The insulating body of a vacuum interrupter is yours: it holds two metal end lids apart and keeps the vacuum for the product's life. Build 1,200 a year.

Measure from the lower lid's inner face. The upper lid's is at 104 mm, and both lids are 55 mm across. Inside, a stainless steel shield must be held by its middle, insulated from both ends. It is a tube 42 mm in outside diameter with a collar 44 mm across and 2 mm thick, whose underside belongs at 60 mm. It is put in from above.

Outside, insulating walls stand 44 mm from the axis on two sides, and another 50 mm behind, with two bosses that reach to 42 mm from the axis. The lids are joined gas-tight in a furnace. With the contacts open, 12 kV and 75 kV impulses stand from end to end, in indoor air that may be damp.

Vacuum, furnace heat and 75 kV leave little but a dense ceramic. Alumina is gas-tight and can be metallised, so the metal lids are brazed straight onto it. The body is pressed isostatically, turned while green and fired. The end faces, the shield's seat and the ledge's bore under it are then ground, since firing shrinks the part.

The bore is 45 mm, which lets the 44 mm collar pass. With a 55 mm outside at the ends, each lid gets a ring 5 mm wide to braze on. A ledge with a 42.6 mm bore lets the shield's tube through and stops its collar at 60 mm. The furnace sets that bore: at 800 °C the stainless tube grows by 0.62 mm and the alumina round it by 0.26 mm, so 0.1 mm of play would become 0.26 mm of interference, while 0.6 mm leaves 0.24 mm free. The collar still rests on a ring 0.7 mm wide. The ledge is 6 mm high, and a 3 mm cone leads into it from below.

Ten low sheds, 61 mm across with rounded edges, lengthen the path over the damp outside. They leave 13.5 mm to the side walls and 11.5 mm to the bosses behind. The outside is glazed.

The part in OpenSCAD (millimetres):

```openscad
// Envelope.

$fn = 96;

ENVELOPE_Z = [1172, 1276];
ENVELOPE_BORE = 45;
VAPOUR_SHIELD = 42;  // outside diameter of the shield's tube
LEDGE_Z = [1226, 1232];
LEDGE_BORE = VAPOUR_SHIELD + 0.6;  // in the envelope, under the shield's collar; the tube outgrows it by 0.36 in the furnace

root = 27.5;
tip = 30.5;
edge = 1.2;  // rounding of the sheds
count = 10;
eps = 0.01;

function extent(span) = span[1] - span[0];

// Corners of a row of sheds, as (radius, z).
function sheds(root, tip, span, count) =
    let (pitch = extent(span) / count)
    [for (k = [0 : count - 1], corner = [[root, 0.18], [tip, 0.34], [tip, 0.66], [root, 0.82]])
        [corner[0], span[0] + (k + corner[1]) * pitch]];

// Rounds outer and inner corners alike.
module rounded(radius) {
    offset(r = -radius) offset(r = 2 * radius) offset(delta = -radius) children();
}

length = extent(ENVELOPE_Z);
r = ENVELOPE_BORE / 2;
land = LEDGE_BORE / 2;
low = LEDGE_Z[0] - ENVELOPE_Z[0];
high = LEDGE_Z[1] - ENVELOPE_Z[0];

// The shedded outside, run past both ends and cut square there.
module outside() {
    intersection() {
        rounded(edge)
            polygon(concat(
                [[0, -2 * edge], [root, -2 * edge]],
                sheds(root, tip, [2, length - 2], count),
                [[root, length + 2 * edge], [0, length + 2 * edge]]
            ));
        square([tip + 1, length]);
    }
}

// The bore, with the ledge standing into it.
module bore() {
    polygon([
        [-eps, -eps], [r, -eps], [r, low - 3], [land, low],
        [land, high], [r, high], [r, length + eps], [-eps, length + eps]
    ]);
}

rotate_extrude()
    difference() {
        outside();
        bore();
    }
```
